- Purpose: inside a grabber's head, this slider joins the pull cord to the pin that works both jaws. The head can be turned, so the cord's end must be able to turn in it.
- Datum: the cross pin's centre; x is the direction of pull, in mm.
- Cross pin: 3 × 14 steel. The jaws' arms lie on either side of the slider, 3.4 apart.
- Travel: 16.6, and 2 more when the jaws flex.
- Guides: two facing grooves in the head, 3.3 wide, at least 14.1 between their floors, ending at x = 35.5 with the slider at rest. Beyond that the head's hollow is still at least 12 wide and 10.8 high, up to x = 50.5. There a 2 long funnel leads into a bore for the spring, 8 across, from x = 52.5.
- Return spring: 7.2 outside, 6.0 inside. It starts at x = 28 and is 36.5 long at rest.
- Cord: 1.5 thick, with a crimped stop 4 across and 5 long, and a 4.5 long knot ahead of it.
- Pull: about 50 N in use, 316 N in a hard squeeze.
- 200,000 a year.

This piece slides at every squeeze without grease, so I mould it in acetal. Everything lies in line, to keep the pull straight.

- **Eye:** 3 mm thick, 0.2 mm clear of each arm. The pin is pressed into a 2.94 mm hole, so it can't wander out.
- **Fin:** 3.1 mm wide and 13.4 mm across its tips, from x = 9 to 14.5. It runs in the grooves and is still inside them at the end of travel.
- **Cup:** 7.8 mm across, so it backs the whole 7.2 mm spring. Its end face carries the spring, and at the end of travel it is at x = 46.6, still short of the bore.
- **Pilot:** 5.2 mm across and 14 mm long, inside the spring to keep it straight.

The cord, stop and knot drop in from one side, through a pocket 4.2 mm wide and a 1.8 mm slot. No threading is needed, the spring closes the slot, and the round stop can turn. It bears on about 7 mm², which is 45 MPa at 316 N and below acetal's yield of about 65 MPa.

The side openings need no slide, so a plain two-part mould makes it.

CAD program (FreeCAD, mm):

```python
"""Driver."""

import math

import FreeCAD as App
import Part
from FreeCAD import Vector

CORE_DRAFT = 0.6
PLAY = 0.2
TIGHT = 0.03
PIN = 3
PIN_PRESS = PIN - 2 * TIGHT
GROOVE = 3.3
EYE_R = 3.6
EYE_THICK = 3
FIN, FIN_TOP, CUP, CUP_D, PILOT_D, PILOT_LENGTH = (9, 14.5), 6.7, (13.5, 28), 7.8, 5.2, 14
CORD_SLOT = 1.8
STOP_D = 4
STOP_LENGTH = 5
STOP_X = 20
KNOT = 4.5

X = Vector(1, 0, 0)
Z = Vector(0, 0, 1)


def rounded(center, width, height, radius):
    dx, dy = width / 2 - radius, height / 2 - radius
    arcs = []
    for i, (x, y) in enumerate([(dx, dy), (-dx, dy), (-dx, -dy), (dx, -dy)]):
        circle = Part.Circle(center + Vector(x, y, 0), Z, radius)
        arcs.append(Part.ArcOfCircle(circle, i * math.pi / 2, (i + 1) * math.pi / 2))
    edges = []
    for i, arc in enumerate(arcs):
        following = arcs[(i + 1) % 4]
        edges.append(arc.toShape())
        edges.append(Part.LineSegment(arc.EndPoint, following.StartPoint).toShape())
    return Part.Wire(edges)


def block(origin, width, height, radius, length, draft=CORE_DRAFT):
    """A block with round corners that starts at the origin and widens upwards."""
    origin = Vector(*origin)
    grow = length * math.tan(math.radians(draft))
    bottom = rounded(origin, width, height, radius)
    top = rounded(origin + Z * length, width + 2 * grow, height + 2 * grow, radius + grow)
    return Part.makeLoft([bottom, top], True, True)


def driver_form():
    z = -EYE_THICK / 2
    a, b = Vector(0, EYE_R, z), Vector(0, -EYE_R, z)
    c, d = Vector(CUP[0], -EYE_R, z), Vector(CUP[0], EYE_R, z)
    outline = Part.Wire([
        Part.Arc(a, Vector(-EYE_R, 0, z), b).toShape(),
        Part.LineSegment(b, c).toShape(),
        Part.LineSegment(c, d).toShape(),
        Part.LineSegment(d, a).toShape(),
    ])
    eye = Part.Face(outline).extrude(Z * EYE_THICK)
    eye = eye.cut(Part.makeCylinder(PIN_PRESS / 2, EYE_THICK + 2, Vector(0, 0, z - 1)))
    # runs in the head's grooves
    fin = block((sum(FIN) / 2, 0, 0), FIN[1] - FIN[0], GROOVE - PLAY, 0.5, FIN_TOP, -CORE_DRAFT)
    fin = fin.fuse(fin.mirror(Vector(0, 0, 0), Z))
    cup = Part.makeCylinder(CUP_D / 2, CUP[1] - CUP[0], Vector(CUP[0], 0, 0), X)
    pilot = Part.makeCylinder(PILOT_D / 2, PILOT_LENGTH, Vector(CUP[1], 0, 0), X)
    return eye.fuse(fin).fuse(cup).fuse(pilot).removeSplitter()


def driver_pockets():
    """The cord, its stop and its knot drop in from one side; the spring closes the slot."""
    slot = CUP[1] + PILOT_LENGTH - STOP_X
    return [
        block((STOP_X + (STOP_LENGTH - KNOT) / 2, 0, -(STOP_D + PLAY) / 2), STOP_LENGTH + KNOT, STOP_D + PLAY, 0.1, CUP_D),
        block((STOP_X + slot / 2 + 1, 0, -CORD_SLOT / 2), slot, CORD_SLOT, 0.1, CUP_D),
    ]


driver = driver_form()
for pocket in driver_pockets():
    driver = driver.cut(pocket)

result = driver.removeSplitter()
Part.show(result)
```
